The on-off lever of a small robot needs its pivot, and the same piece has to line up the two halves of the plastic case.

From the case's middle plane, the left half has a reamed hole of 2.5 from 3.9 to 6.5 out. The right half has a drilled hole of 2.6 over the same distance on its side, and must slide off for repair. Between them the plastic lever fills the gap almost fully, with a 2.6 bore 7.4 long.

The lever swings 30 degrees by finger. Take 30 N on the pivot from finger and contact spring together. Nothing may stand out of the case, which is 13 wide and drops out through a close window. One a year.

One plain diameter serves all three holes. At 2.52 the pin presses into the left half's 2.5, where it is knurled, and leaves 0.08 in the 2.6 holes of the lever and the right half. That lets the lever swing and the half slide off, yet still locates it.

The length is 12.8. Flush on the left, the pin ends 0.2 inside the right face, so nothing catches in the window. Both ends have 0.2 chamfers to start them in their holes.

Over the 7.8 between the walls, a spread load of 30 N bends it with 30 × 7.8 / 8 = 29 N·mm, or 19 MPa. Free-cutting brass carries that easily, turns and knurls quickly, and runs well against plastic.

The part in build123d (millimetres):

```python
"""Lever pin. Knurled at its +z end, which points left; z = 0 is the pin's middle, 0.1 left of the case's middle plane."""

from math import copysign
from build123d import *

shaft_d = 2.5
tight = 0.02
nose_off = 0.2
lever_pin_d = shaft_d + tight
lever_pin_l = 12.8


def outline(plane, points):
    """A closed polygon on a plane."""
    return plane * Face(Wire.make_polygon(points))


def turned(points):
    """A half section of (radius, z) points, for a revolve about z."""
    return outline(Plane.XZ, points)


def shaft_section(points):
    """The same for a solid shaft, closed along its axis."""
    return turned([(0, points[0][1]), *points, (0, points[-1][1])])


def shaft_end(d, z):
    """The chamfered end of a shaft at z, from its face to its side."""
    return [(d / 2 - nose_off, z), (d / 2, z - copysign(nose_off, z))]


lever_pin_section = [*shaft_end(lever_pin_d, lever_pin_l / 2), *shaft_end(lever_pin_d, -lever_pin_l / 2)[::-1]]

with BuildPart() as pin:
    revolve(shaft_section(lever_pin_section), Axis.Z)

result = pin.part
```
